- Needed: 400 a year, for the base of a welding robot.
- The cover closes a hand opening in the base's left side and carries the encoder back-up battery board on its inner face.
- Datum: the robot's turning axis (x, backward) and the floor (z, up).
- Opening: x 136 to 213, z 44 to 133. The faced land round it spans x 121 to 228, z 30 to 147.
- Base threads: four M4 at x 129 and 216, z 38 and 139. A 1 mm gasket lies between.
- Board: 70 × 82 mm, on four standoffs with M3 studs 3 mm long, at x 144.5 and 204.5, z 52.5 and 124.5.
- Load: two 19 g cells and the gasket's squeeze.
- Dust and splashes, IP54.

A flat plate does the whole job, so it is laser-cut from mild steel and painted. It measures 105 × 115 mm with 5 mm corners, which covers the land but stays 1 mm inside its edge.

The thickness comes from the standoffs. At 3 mm their M3 studs get six turns of thread and end flush with the outside. The threads are cut straight into the plate, so no nuts are needed outside. But these four holes go right through inside the gasket's line, and splashes can creep along a bare thread. So the studs are set in thread sealant, which fills the threads and keeps IP54.

The board hangs on the cover rather than in the base. Board and cells come out together through the opening, with 3.5 mm to spare on each side of the board. Four 4.5 mm holes take the M4 screws.

The model, in build123d:

```python
"""Battery cover. x is the brief's x and y its height z; z = 0 is the inner face, and z points out of the base."""

import math
from collections import namedtuple
from build123d import *

PITCH = {3: 0.5, 4: 0.7, 5: 0.8, 6: 1, 8: 1.25, 10: 1.5, 12: 1.75}
CLEARANCE = {3: 3.4, 4: 4.5, 5: 5.5, 6: 6.6, 8: 9, 10: 11, 12: 13.5}


def point(axis, s, u=0, v=0):
    return Vector(*{"X": (s, u, v), "Y": (u, s, v), "Z": (u, v, s)}[axis[-1]])


def sign(face):
    return -1 if face[0] == "-" else 1


def polar(r, angle, at=(0, 0)):
    return (at[0] + r * math.cos(math.radians(angle)), at[1] + r * math.sin(math.radians(angle)))


def grid(us, vs):
    return [(u, v) for u in us for v in vs]


def oblong(u0, u1, v0, v1, r=0):
    return [(u0 + r, v0 + r, r), (u1 - r, v0 + r, r), (u1 - r, v1 - r, r), (u0 + r, v1 - r, r)]


def grown(outline, by):
    return [(u, v, r + by) for u, v, r in outline]


def arcs(outline):
    """Each corner of an outline as (u, v, r, first angle, sweep)."""
    if len(outline) == 1:
        return [(*outline[0], 0, 360)]
    normals = [math.degrees(math.atan2(b[1] - a[1], b[0] - a[0]) - math.acos((a[2] - b[2]) / math.dist(a[:2], b[:2]))) for a, b in zip(outline, outline[1:] + outline[:1])]
    return [(*c, come, (go - come) % 360 - 360 * (c[2] < 0)) for c, come, go in zip(outline, normals[-1:] + normals[:-1], normals)]


def sketch(axis, s, outline):
    if len(outline) == 1:
        return Face(Wire.make_circle(outline[0][2], Plane(point(axis, s, *outline[0][:2]), x_dir=point(axis, 0, 1), z_dir=point(axis, 1))))
    corners = [[point(axis, s, *polar(r, first + k * sweep / 2, (u, v))) for k in range(3)] for u, v, r, first, sweep in arcs(outline)]
    edges = []
    for here, after in zip(corners, corners[1:] + corners[:1]):
        if (here[0] - here[2]).length > 1e-6:
            edges.append(Edge.make_three_point_arc(*here))
        if (here[2] - after[0]).length > 1e-6:
            edges.append(Edge.make_line(here[2], after[0]))
    return Face(Wire(edges))


def pad(axis, a, b, outline, mode=Mode.ADD):
    return extrude(sketch(axis, a, outline), abs(b - a), dir=point(axis, 1 if b > a else -1), mode=mode)


def pocket(axis, a, b, outline):
    return pad(axis, a, b, outline, Mode.SUBTRACT)


def tapered(axis, outline, levels, edge=0, mode=Mode.ADD):
    """The outline drawn through levels (s, inset); edge rounds the last one."""
    solid = loft([sketch(axis, s, grown(outline, -inset)) for s, inset in levels], ruled=True, mode=Mode.PRIVATE).solid()
    if edge:
        solid = solid.fillet(edge, solid.faces().sort_by(Axis((0, 0, 0), point(axis, levels[-1][0] - levels[0][0])))[-1].edges())
    if mode != Mode.PRIVATE:
        add(solid, mode=mode)
    return solid


def broken(profile):
    """A turned profile (diameter, s) with the chamfers (diameter, s, size) worked in."""
    points = []
    for before, here, after in zip(profile[-1:] + profile[:-1], profile, profile[1:] + profile[:1]):
        for other in (before, after) if len(here) > 2 else (None,):
            k = here[2] / math.hypot((other[0] - here[0]) / 2, other[1] - here[1]) if other else 0
            points.append(tuple(h + k * (o - h) for h, o in zip(here[:2], other or here)))
    return points


def turned(axis, profile, at=(0, 0), mode=Mode.ADD):
    section = Face(Wire.make_polygon([point(axis, s, at[0] + d / 2, at[1]) for d, s in broken(profile)]))
    return revolve(section, Axis(point(axis, 0, *at), point(axis, 1)), mode=mode)


Seat = namedtuple("Seat", "name face top floor outline lead", defaults=(0,))  # a faced area, pocket or bore; lead chamfers its mouth at top
Holes = namedtuple("Holes", "name face s spots d depth thread head sink reamed through", defaults=(0, 0, 0, 0, False, False))


def drilled(name, face, s, spots, d, depth):
    return Holes(name, face, s, spots, d, depth, through=True)


def tapped(name, face, s, spots, m, depth, through=False, spare=3):
    """Tapped holes; a blind one is drilled spare pitches deeper."""
    return Holes(name, face, s, spots, round(m - PITCH[m], 1), depth + spare * PITCH[m] * (not through), thread=m, sink=depth, through=through)


def feature_solids(f):
    down = -sign(f.face)
    if isinstance(f, Seat):
        levels = [(f.top, -f.lead), (f.top + down * f.lead, 0), (f.floor, 0)]
        return [tapered(f.face, f.outline, levels, mode=Mode.PRIVATE) if f.lead else pad(f.face, f.top, f.floor, f.outline, Mode.PRIVATE)]
    mouth = f.thread or f.head
    steps = [(mouth, 0), (mouth, f.sink)] + [(f.d, f.sink), (f.d, f.depth)] * (f.depth > f.sink) if mouth else [(f.d, 0), (f.d, f.depth)]
    hole = turned(f.face, [(d, f.s + down * deep) for d, deep in [(0, 0), *steps, (0, f.depth)]], mode=Mode.PRIVATE)
    return [hole.moved(Location(point(f.face, 0, *spot))) for spot in f.spots]


def machine(features):
    for f in features:
        if isinstance(f, Seat):
            add(feature_solids(f), mode=Mode.SUBTRACT)
    for face in dict.fromkeys(f.face for f in features if isinstance(f, Holes)):
        add([hole for f in features if isinstance(f, Holes) and f.face == face for hole in feature_solids(f)], mode=Mode.SUBTRACT)


def plate(thickness, outline, holes=(), window=None):
    """A flat piece on z = 0, with round holes [(spots, d)] and a window."""
    with BuildPart() as part:
        pad("Z", 0, thickness, outline)
        if window:
            pocket("Z", 0, thickness, window)
        machine([drilled("hole", "+Z", thickness, spots, d, thickness) for spots, d in holes])
    return part.part


SIDE_COVER = oblong(122, 227, 31, 146, 5)
SIDE_COVER_T = 3
SIDE_SPOTS = grid((129, 216), (38, 139))
BOARD_AT = (174.5, 88.5)
BOARD_SPOTS = grid((-30, 30), (-36, 36))
STANDOFF_SPOTS = [(BOARD_AT[0] + u, BOARD_AT[1] + v) for u, v in BOARD_SPOTS]
# These holes go through inside the gasket's line: set the standoffs' studs in thread sealant
BATTERY_COVER_WORK = [tapped("standoffs", "-Z", 0, STANDOFF_SPOTS, 3, SIDE_COVER_T, True)]

with BuildPart() as part:
    add(plate(SIDE_COVER_T, SIDE_COVER, [(SIDE_SPOTS, CLEARANCE[4])]))
    machine(BATTERY_COVER_WORK)

result = part.part
```
